A micro servo in our robot's jaw moves the lips through a small gear train, and we need the gear that goes on the servo. Heights count from the underside of the servo's ears.

The output is a 21-tooth spline of 4.86 mm, from 11 to 14 mm up, tapped M2 in its end. The gear that it drives has 20 teeth of module 1, 20 degrees, on an axis 20 mm away. That gear's teeth run from 10 to 16 mm up. The pair should have about 0.3 mm of backlash, for the axes are only as exact as printed and drilled parts allow; the other gear already gives half of it.

Travel is about 21 degrees, back and forth with speech. Stall torque is 0.17 N m. It must come off for a servo change. Two a year.

Centres of 20 mm and a 20-tooth partner of module 1 call for 20 teeth here too. Each tooth is 0.15 mm thinner than nominal, which is this gear's half of the backlash.

The gear is 6 mm wide and sits from 11.5 to 17.5 mm up, so it meshes over 4.5 mm. At stall a tooth carries 0.17 N m / 10 mm = 17 N, or about 12 MPa at its root. Solid PETG takes that, and it is tougher than PLA under small repeated knocks.

The socket is 2.5 mm deep, and the spline's end bears on its floor, which sets the height. A printer cannot form 21 fine serrations well, so a rotary broach sizes them after printing. Above the socket 3.5 mm of solid gear remains, with a 2.4 mm hole for the M2 screw that holds the gear on and lets it come off again.

CAD program (build123d, mm):

```python
"""Lip pinion; z = 0 is its underside, 11.5 mm above the underside of the servo's ears."""

from math import acos, cos, degrees, radians, sin, tan
from build123d import *

M2_CLEAR = 2.4
MICRO_SPLINE_D = 4.86
MICRO_SPLINE_TOP = 14
LIP_M = 1
LIP_TEETH = 20
LIP_GEAR_W = 6
LIP_GEAR_SEAT = 11.5
LIP_BACKLASH = 0.3
PINION_SOCKET_L = MICRO_SPLINE_TOP - LIP_GEAR_SEAT
DOWN = Rot(180, 0, 0)


def holes(places, d, depth, mouth=0, point=False):
    """Holes that go in against the z of each place, with a 90 degree mouth of that diameter and a drill's point."""
    top = [(mouth / 2, 0), (d / 2, (d - mouth) / 2)] if mouth else [(d / 2, 0)]
    with BuildPart(mode=Mode.PRIVATE) as drill:
        turned([(0, 0), *top, (d / 2, -depth), (0, -depth - 0.3 * d * point)])
    with Locations(*places):
        add(drill.part, mode=Mode.SUBTRACT)


def outline(points, plane=Plane.XY):
    with BuildSketch(plane) as sketch:
        with BuildLine():
            Polyline(*points, close=True)
        make_face()
    return sketch.sketch


def turned(profile):
    """Revolves a half section of (radius, z) about z."""
    revolve(outline(profile, Plane.XZ), Axis.Z)


def gear_outline(module, teeth, backlash, phase=0):
    """Involute teeth of 20 degrees; the first points along phase."""
    pitch_r = module * teeth / 2
    base_r, root_r, tip_r = pitch_r * cos(radians(20)), pitch_r - 1.25 * module, pitch_r + module
    roll = lambda r: degrees(tan(acos(min(base_r / r, 1))) - acos(min(base_r / r, 1)))
    half = lambda r: 90 / teeth - degrees(backlash / 4 / pitch_r) + roll(pitch_r) - roll(r)
    polar = lambda r, a: (r * cos(radians(a)), r * sin(radians(a)))
    radii = [root_r + (tip_r - root_r) * k / 6 for k in range(7)]
    with BuildSketch() as sketch:
        with BuildLine():
            for k in range(teeth):
                a, following = phase + 360 * k / teeth, phase + 360 * (k + 1) / teeth
                Spline(*[polar(r, a - half(r)) for r in radii])
                ThreePointArc(polar(tip_r, a - half(tip_r)), polar(tip_r, a), polar(tip_r, a + half(tip_r)))
                Spline(*[polar(r, a + half(r)) for r in reversed(radii)])
                ThreePointArc(polar(root_r, a + half(root_r)), polar(root_r, (a + following) / 2), polar(root_r, following - half(root_r)))
        make_face()
    return sketch.sketch


def spline_points(d, teeth):
    """A servo spline's serrations."""
    return [((d / 2 - 0.25 * (k % 2)) * cos(radians(180 * k / teeth)), (d / 2 - 0.25 * (k % 2)) * sin(radians(180 * k / teeth))) for k in range(2 * teeth)]


def spline_outline(d, teeth, z):
    return outline(spline_points(d, teeth), Plane.XY.offset(z))


with BuildPart() as pinion:
    extrude(gear_outline(LIP_M, LIP_TEETH, LIP_BACKLASH, 90 / LIP_TEETH), LIP_GEAR_W, dir=(0, 0, 1))
    extrude(spline_outline(MICRO_SPLINE_D, 21, 0), PINION_SOCKET_L, dir=(0, 0, 1), mode=Mode.SUBTRACT)  # 21T servo spline
    holes([DOWN], M2_CLEAR, LIP_GEAR_W)

result = pinion.part
```
